This is the outer housing of a folding desk fan's base, which is also its handle; 200,000 are needed a year. Sizes run from the desk plane (z = 0), the centre plane (x = 0) and the hinge end (y = 0). It slides over a tray carrying a cell 53 x 40 mm, centred at y = 29.5 with its top at z = 13.3, and a board reaching y = 78.2. An 80 x 16 mm round-sided end plate, 1.2 mm thick, closes the hinge end. Two knuckles there, at x = 9 to 17.7 each side and 4.3 mm in radius about y = 0.5, z = 16.5, have 3.6 mm slots open to the rear. The housing must keep 3.5 mm pivots from leaving them. Two 2 mm countersunk screws enter from below at x = ±24, y = 6. At z = 8 come a USB-C socket in the far end (plug body 12.35 x 6.5), a 6 mm button at y = 56 and a 2.8 mm light pipe at y = 45.8, both on the right. A doubled 1.5 mm lanyard cord must loop on at the left.

A hand holds this part, so I make it a seamless sleeve, injection moulded in ABS on one long core that draws out of the hinge end. The core needs 0.5° of draft, so the top wall grows from 1.3 mm at the mouth to about 2 mm at the far end. That still leaves about 1 mm above the cell for swelling.

Two tongues, 3.4 mm thick, reach into the knuckles' slots as the sleeve goes home and stop 0.05 mm behind the pivots. No separate retainer is needed. On the right the tongue is cut back at its outer part, to leave room for leads.

The end wall is 2.4 mm thick, with a 13 x 7.1 mm pocket sunk 1.5 mm so that the plug's body can seat. The button sits in a shallow finger dish, in a recess whose floor stops a hard push. For the lanyard, two openings lie above and below an 8 mm bar, joined by a straight way of 2.1 x 3.4 mm, so the cord can be pushed through.

The model, in FreeCAD:

```python
"""Base shell."""

import FreeCAD as App
import Part
from FreeCAD import Vector
from math import radians, sqrt, tan

WIDTH = 80
HALF = WIDTH / 2
DRAFT = 0.6
WALL = 1.2
FIT = 0.1
BASE_L, BASE_H, BASE_CORNER = 81, 16, 24
MID = BASE_H / 2
ROOM_W, ROOM_H, ROOM_L, ROOM_EDGE, ROOM_DRAFT = 76.6, 13.4, BASE_L - 2.4, 5.7, 0.5
LANYARD_X, LANYARD_Y, LANYARD_W, LANYARD_BAR = -36.4, 7.5, 3.4, 8
LANYARD_WAY = 2.1  # straight through behind the bar
BASE_SCREWS = [(-24, 6), (24, 6)]
BASE_SCREW_D = 2
PORT, PLUG, PLUG_SINK = (9.6, 3.9), (13, 7.1), 1.5  # USB-C: shell 8.94 x 3.26, plug body 12.35 x 6.5
BOARD_T = 1.0
BOARD_TOP = MID - 1.6
LAMP_Y = 45.8
PIPE_D = 2.8
PIPE_HEAD = (3.3, 0.6)
BUTTON_Y = 56
BUTTON_D = 6
NECK_D = 3.6
BUTTON_FLOOR = 38
BUTTON_BACK = 37
DISH_R = 24
DISH_DEEP = 0.9
HINGE_Y = 0.5
HINGE_Z = 16.5
KNUCKLE_R, KNUCKLE_IN, KNUCKLE_OUT = 4.3, 9, 17.7
PIVOT_D = 3.5
PIVOT_END = 12.5
SEAT_D = PIVOT_D + FIT
SEAT_END = KNUCKLE_OUT - 1.6
TIGHT = 0.04
END_FACE = App.Placement(Vector(0, 0, HINGE_Z), App.Rotation(Vector(1, 0, 0), DRAFT))


def block(x0, x1, y0, y1, z0, z1):
    return Part.makeBox(x1 - x0, y1 - y0, z1 - z0, Vector(x0, y0, z0))


def rod(r, x0, x1, y, z):
    """A cylinder along x."""
    return Part.makeCylinder(r, x1 - x0, Vector(x0, y, z), Vector(1, 0, 0))


def drafted(w, h, length, draft):
    """A bar along y, w by h at the origin and wider by its draft at the far end."""
    x, z = w / 2, h / 2
    grow = length * tan(radians(draft))
    return Part.makeWedge(-x, 0, -z, -z - grow, -x - grow, x, length, z, z + grow, x + grow)


def flared(x0, x1, y, w, z0, z1, draft):
    """A slot from x0 to x1 and w across at z0, wider by its draft at z1."""
    slot = drafted(x1 - x0, w, abs(z1 - z0), draft)
    turn = App.Rotation(Vector(1, 0, 0), 90 if z1 > z0 else -90)
    slot.Placement = App.Placement(Vector((x0 + x1) / 2, y, z0), turn)
    return slot


def both_sides(shape):
    return shape.fuse(shape.mirror(Vector(0, 0, 0), Vector(1, 0, 0)))


def pillow(body, corner, edge):
    """Rounds the far corners of a bar along y, then all its edges but those of the near end."""
    far = body.BoundBox.YMax - 0.01
    corners = [e for e in body.Edges if e.CenterOfMass.y > far and abs(e.CenterOfMass.z - MID) < 1]
    body = body.makeFillet(corner, corners)
    rims = [e for e in body.Edges if e.CenterOfMass.y > 0.01 and abs(e.CenterOfMass.z - MID) > 1]
    return body.makeFillet(edge, rims)


def base_room():
    """The shell's drafted hollow."""
    room = drafted(ROOM_W, ROOM_H, ROOM_L, -ROOM_DRAFT).translated(Vector(0, 0, MID))
    flat = (
        block(0, 3, -BUTTON_D, BASE_CORNER, 0, BASE_H)
        .rotated(Vector(0, 0, 0), Vector(0, 0, 1), DRAFT)
        .translated(Vector(BUTTON_BACK, BUTTON_Y, 0))
    )
    return pillow(room, BASE_CORNER - 2, ROOM_EDGE).cut(flat)  # a flat for the button's bead


def port_rooms():
    rooms = []
    for (w, h), corner, sink in ((PORT, 0.6, 4), (PLUG, 2, PLUG_SINK)):
        y = BASE_L - sink
        room = block(-w / 2, w / 2, y, y + 5, MID - h / 2, MID + h / 2)
        rooms.append(room.makeFillet(corner, [e for e in room.Edges if y + 1 < e.CenterOfMass.y < y + 4]))
    return rooms


def board_room():
    """Squares the hollow's round end where the board's edge comes."""
    return block(-15, 15, ROOM_L - 2, ROOM_L, BOARD_TOP - BOARD_T - 0.4, MID)


def side_rooms():
    """A finger dish, the button's recess, whose floor takes a hard push, and the light pipe's seat."""
    dish = Part.makeCylinder(DISH_R, BASE_H, Vector(HALF - DISH_DEEP + DISH_R, BUTTON_Y, 0))
    steps = [(BUTTON_D + 0.4, BUTTON_FLOOR, BUTTON_Y), (NECK_D + 0.3, BUTTON_BACK - FIT, BUTTON_Y),
             (PIPE_HEAD[0] + 2 * FIT, HALF - 2 * FIT - PIPE_HEAD[1], LAMP_Y), (PIPE_D - TIGHT, BUTTON_BACK, LAMP_Y)]
    return [dish] + [rod(d / 2, x, HALF + 1, y, MID) for d, x, y in steps]


def lanyard_way():
    """Leads a cord straight from one opening to the other."""
    return [flared(LANYARD_X - LANYARD_WAY, LANYARD_X, LANYARD_Y, LANYARD_W, MID, z, DRAFT) for z in (0, BASE_H)]


def knuckles():
    start = Vector(KNUCKLE_IN, KNUCKLE_R, 0)
    top = Vector(KNUCKLE_IN, -KNUCKLE_R / sqrt(2), KNUCKLE_R / sqrt(2))
    end = Vector(KNUCKLE_IN, 0, -KNUCKLE_R)
    corner = Vector(KNUCKLE_IN, KNUCKLE_R, -KNUCKLE_R)
    outline = Part.Wire([
        Part.Arc(start, top, end).toShape(),
        Part.LineSegment(end, corner).toShape(),
        Part.LineSegment(corner, start).toShape(),
    ])
    knuckle = Part.Face(outline).extrude(Vector(KNUCKLE_OUT - KNUCKLE_IN, 0, 0))
    inner = [e for e in knuckle.Edges if e.CenterOfMass.x < KNUCKLE_IN + 0.01]
    knuckle = knuckle.makeFillet(0.4, inner)  # as on the end plate's knuckles, whose outline trims the tongues
    return both_sides(knuckle).translated(Vector(0, HINGE_Y, HINGE_Z))


def tongues():
    """They shut the knuckles' slots behind the pivots and stand back from the leads."""
    tongue = block(KNUCKLE_IN + 2 * FIT, SEAT_END - 2 * FIT, SEAT_D / 2, KNUCKLE_R + 1, FIT - SEAT_D / 2, SEAT_D / 2 - FIT)
    tongue = tongue.makeChamfer(0.3, [e for e in tongue.Edges if e.CenterOfMass.y < SEAT_D / 2 + 0.01])
    return (
        both_sides(tongue)
        .cut(block(PIVOT_END + 0.2, HALF, 0, KNUCKLE_R - 1.4, -SEAT_D, SEAT_D))
        .translated(Vector(0, HINGE_Y, HINGE_Z))
    )


notch = block(-KNUCKLE_OUT - 0.15, KNUCKLE_OUT + 0.15, 0, HINGE_Y + KNUCKLE_R + FIT, MID, BASE_H)
mouth = block(-WIDTH, WIDTH, WALL - 5, WALL, -WIDTH, WIDTH)
mouth.Placement = END_FACE  # the long core needs an open end, so there is a seam between end cap and shell
body = pillow(block(-HALF, HALF, 0, BASE_L, 0, BASE_H), BASE_CORNER, MID - 0.05)
body = body.cut(mouth)
body = body.cut(notch.cut(tongues()))
body = body.fuse(tongues().common(knuckles()))
for room in [base_room(), board_room(), *port_rooms(), *side_rooms(), *lanyard_way()]:
    body = body.cut(room)
for way in (1, -1):  # two openings for a lanyard round the bar between them
    z = MID + way * LANYARD_BAR / 2
    body = body.cut(flared(LANYARD_X - 6, LANYARD_X - 1, LANYARD_Y, LANYARD_W + FIT, z, z + way * MID, 1))
for x, y in BASE_SCREWS:
    body = body.cut(Part.makeCylinder(BASE_SCREW_D / 2 + FIT, 3, Vector(x, y, 0)))
    body = body.cut(Part.makeCone(BASE_SCREW_D, 0, BASE_SCREW_D, Vector(x, y, 0)))

result = body.removeSplitter()
Part.show(result)
```
